- Spreads two sprays and one air blast to 62 tubes, and comes off with the tubes at each die change.
- Datum: centre of the part; x rearward, y along it.
- Above: a flat plate with outlets at (−24, 10), (24, 122) and (0, −36), each sealed by a 13 × 3 mm O-ring.
- Below: 6 mm tubes with M10 × 1 compression nuts, in rows at x −24, 0 and 24, with 21, 20 and 21 tubes at 16.5 mm pitch.
- Ends: two clamps 380 mm apart, with lips 34 mm below the plate. M8 screws in the lips push up at (±30, ±179).
- A 6 mm pin stands 3.5 mm out of each clamp at x 0, 5 mm above the part's underside.
- It slides in from the front and must not go home reversed.
- 6.5 bar, water-based agent. 200 a year.

Three passages run the full length, one over each row. Drilled, they would be 11.5 mm holes 379 mm deep, so the bar is extruded in 6061 with the passages in it, then sawn and milled. The only special tool is the extrusion die.

The section is 90 × 32 mm, which leaves 2 mm to slide it in above the lips. The passages lie 21 mm above the underside, so each tube, 14 mm deep in its port, ends just below its passage. At 6.5 bar the 5 mm wall above them is hardly stressed.

Recesses 2.3 mm deep squeeze the O-rings by 23% when the screws press the faces together. Dimples keep the screws in place. A runway in each end, open at the rear and closed toward the front, passes the pin and stops on it at mid-depth; reversed, the bar stays out. The passages' ends are tapped G1/4 at the foot of a counterbore, so taper plugs stay below the faces.

CAD program (CadQuery, mm):

```python
"""Manifold. The origin is the middle of its underside, and z runs up."""

from math import radians, tan
import cadquery as cq

SIDES = (-1, 1)
M10F = (10, 1)
G1_4 = (13.157, 1.337)
TAP_DRILL = {M10F: 9, G1_4: 11.8}
TAPER = tan(radians(30))  # of the tube ports' cone seats
HEAD_W = 90
SMALL_DOWEL = 6
MANIFOLD_T = 32
MANIFOLD_HALF = 189.5
REBATE_W = 5
REBATE_H = 2.5
GALLERY_D, GALLERY_Z, GALLERY_PLUG_L = 11.5, 21, 10  # extruded with the bar, and plugged at both ends
PLUG_SINK = (14, 7)
FEED_D = 11
FEED_RECESS = (19, 2.3)
JACK = (30, 179)
DIMPLE = (9, 1.5)
RUNWAY_W = 5
RUNWAY_H = 12
RUNWAY_R = 2
ROW = 24
PITCH = 16.5
SPRAY_TUBES = 21
BLOW_TUBES = 20
TUBE_D = 6
TUBE_WALL = 1
TUBE_IN = 14
NUT_THREAD = 9
CONE_D = 7.8
CONE_AT = 10.5
TUBE_HOLES = ([(side * ROW, (k - (SPRAY_TUBES - 1) / 2) * PITCH) for side in SIDES for k in range(SPRAY_TUBES)]
              + [(0, (k - (BLOW_TUBES - 1) / 2) * PITCH) for k in range(BLOW_TUBES)])
ATOMIZER_Y, BLOW_Y = (24, 136), -36
AIR_AT = (0, -14)


def drill_depth(thread, depth):
    return depth + round(2.5 * thread[1])


FEEDS = [(side * ROW, y + AIR_AT[1]) for side, y in zip(SIDES, ATOMIZER_Y)]
TUBE_PORT = [(M10F[0], NUT_THREAD), (TAP_DRILL[M10F], CONE_AT), (TUBE_D + 0.1, TUBE_IN), (TUBE_D - 2 * TUBE_WALL, GALLERY_Z - 3)]
ROWS, INLETS = (-ROW, 0, ROW), FEEDS + [(0, BLOW_Y)]
GALLERY_TAP = GALLERY_PLUG_L + 3
MANIFOLD_TAP = PLUG_SINK[1] + GALLERY_TAP
RUNWAY_END = -SMALL_DOWEL / 2


def manifold_outline(high):
    half = [(HEAD_W / 2, 0), (HEAD_W / 2, MANIFOLD_T - REBATE_H), (HEAD_W / 2 - REBATE_W, MANIFOLD_T - REBATE_H), (HEAD_W / 2 - REBATE_W, high)]
    return half + [(-x, z) for x, z in half[::-1]]


def tube_port():
    """The stepped bore of one tube, with its 60 degree cone seat, up from the origin."""
    (thread_d, thread_z), (drill_d, drill_z), (tube_d, tube_z), (bore_d, bore_z) = TUBE_PORT
    profile = [
        (0, 0), (thread_d / 2, 0), (thread_d / 2, thread_z),
        (drill_d / 2, thread_z), (drill_d / 2, drill_z),
        (CONE_D / 2, drill_z), (tube_d / 2, drill_z + (CONE_D - tube_d) / 2 / TAPER),
        (tube_d / 2, tube_z), (bore_d / 2, tube_z), (bore_d / 2, bore_z), (0, bore_z),
    ]
    return cq.Workplane("XZ").polyline(profile).close().revolve(360, (0, 0), (0, 1)).val()


manifold = (
    cq.Workplane("XZ")
    .polyline(manifold_outline(MANIFOLD_T)).close()
    .pushPoints([(x, GALLERY_Z) for x in ROWS]).circle(GALLERY_D / 2)
    .extrude(MANIFOLD_HALF, both=True)
)

for side in SIDES:
    end = cq.Workplane(cq.Plane((0, side * MANIFOLD_HALF, GALLERY_Z), (1, 0, 0), (0, side, 0)))
    for d, depth in ((G1_4[0], MANIFOLD_TAP), (TAP_DRILL[G1_4], drill_depth(G1_4, MANIFOLD_TAP)), PLUG_SINK):
        manifold = manifold.cut(end.pushPoints([(x, 0) for x in ROWS]).circle(d / 2).extrude(-depth))

port = tube_port()
manifold = manifold.cut(cq.Workplane("XY").pushPoints(TUBE_HOLES).eachpoint(lambda loc: port.moved(loc)))

for side in SIDES:
    runway = (
        cq.Workplane("XY", origin=(RUNWAY_END, side * MANIFOLD_HALF, 0))
        .box(HEAD_W, 2 * RUNWAY_W, RUNWAY_H, centered=(False, True, False))
        .edges("|Z").fillet(RUNWAY_R)
    )
    manifold = manifold.cut(runway)

top = cq.Workplane("XY", origin=(0, 0, MANIFOLD_T))
for d, depth in (FEED_RECESS, (FEED_D, MANIFOLD_T - GALLERY_Z)):
    manifold = manifold.cut(top.pushPoints(INLETS).circle(d / 2).extrude(-depth))

manifold = manifold.cut(
    cq.Workplane("XY").rarray(2 * JACK[0], 2 * JACK[1], 2, 2).circle(DIMPLE[0] / 2).extrude(DIMPLE[1])
)

result = manifold
```
